- This button passes a thumb's press through a toy's canopy to a switch on the circuit board beneath.
- Datum: z 0 on the canopy's outer face, on the button's axis.
- The canopy's roof is 1 mm thick. Its opening is 7.0 across, with a slot 4.2 wide that reaches 6.8 rearward.
- Below it, the top of a plastic plinth lies at z -7.0, with a 2.0 mm hole on the axis.
- The switch's stem lies at z -11.3. It takes 4 N and travels 0.15; beyond that the board bends.
- The button must not fall out or turn, must lie on the switch without pressing it, and must spare the switch when a child pushes hard.
- It goes in from below the roof, before the canopy is fixed.
- Indoor use; 200,000 a year.

One ABS moulding does the work of cap, plunger and stop. The cap is 6.4 mm across, with 0.3 mm of play all round, and stands 1.3 mm proud with its dome. A flange 8.6 mm across cannot pass the 7.0 mm opening. It lies 0.35 mm under the roof, so the button floats and never preloads the switch.

A tail 3.4 mm wide fills the slot with 0.4 mm on each side and stops rotation.

The plunger reaches down to z -11.3. It is 1.8 mm at its root and tapers, so it slides freely in the 2.0 mm hole and leaves the mould. Across it stands a blade 4.6 mm wide, too wide for that hole, which ends at z -6.5. The switch bottoms after 0.15 mm and the board bends on; at 0.5 mm the blade lands on the plinth, which takes the rest. The cap is hollow underneath, to avoid a thick lump that would sink.

The model, in build123d:

```python
"""Button cap. The canopy's top lies on z = 0; the plunger reaches down to the switch."""

import math
from build123d import *

DRAFT = 1
RING_TOP = 34
CANOPY_TOP = 41
CANOPY_WALL = 1
BUTTON_D = 6.4
BUTTON_RIM = 0.9
BUTTON_DOME = 0.4
TAIL_W, TAIL_L = 3.4, 6.5  # a tail between the slits keeps the button from turning
BUTTON_FLANGE_D, BUTTON_WALL, BUTTON_FLOAT = 8.6, 1.1, 0.35  # it lies on the switch, with its flange so far under the roof
BUTTON_STOP, STOP_BLADE_W = 0.5, 4.6  # after so much travel a blade under the button lands on the plinth
PLUNGER_D = 1.8
BOARD_Z = 26.4
BOARD_T = 0.8
BOARD_TOP = BOARD_Z + BOARD_T
SWITCH_H = 2.5


def level(z):
    return Plane.XY.offset(z)


def turned(profile, arc=360, start=0):
    """A ring from an outline of (radius, z) points."""
    with BuildPart() as ring:
        with BuildSketch(Plane.XZ.rotated((0, 0, start))):
            Polygon(*profile, align=None)
        revolve(axis=Axis.Z, revolution_arc=arc)
    return ring.part


def post(d, z0, z1, draft=DRAFT):
    """A round boss or hole, d across at z0, that narrows by the draft toward z1."""
    narrow = d / 2 - abs(z1 - z0) * math.tan(math.radians(draft))
    return turned([(0, z0), (d / 2, z0), (narrow, z1), (0, z1)])


def block(x, y, z0, z1, length, width, draft=DRAFT):
    """A rectangular rib or pocket that narrows by the draft from z0 toward z1."""
    with BuildPart() as rib:
        with BuildSketch(level(z0)):
            with Locations((x, y)):
                Rectangle(length, width)
        extrude(amount=z1 - z0, taper=draft)
    return rib.part


shoulder, crown = -CANOPY_WALL - BUTTON_FLOAT, BUTTON_RIM + BUTTON_DOME
foot, hollow = shoulder - BUTTON_WALL, BUTTON_RIM - BUTTON_WALL + 0.2
with BuildPart() as cap:
    with BuildSketch(Plane.XZ):
        with BuildLine():
            Polyline((0, crown), (0, foot), (BUTTON_FLANGE_D / 2, foot), (BUTTON_FLANGE_D / 2, shoulder), (BUTTON_D / 2, shoulder), (BUTTON_D / 2, BUTTON_RIM))
            TangentArc((0, crown), (BUTTON_D / 2, BUTTON_RIM), tangent=(1, 0))
        make_face()
    revolve(axis=Axis.Z)
    add(block(0, -TAIL_L / 2, shoulder, 0, TAIL_W, TAIL_L))
    add(post(BUTTON_D - 2 * BUTTON_WALL, foot, hollow), mode=Mode.SUBTRACT)
    add(post(PLUNGER_D, hollow, BOARD_TOP + SWITCH_H - CANOPY_TOP, 0.6))
    add(block(0, 0, hollow, RING_TOP + BUTTON_STOP - CANOPY_TOP, STOP_BLADE_W, BUTTON_WALL + 0.2, 0.6))

result = cap.part
```
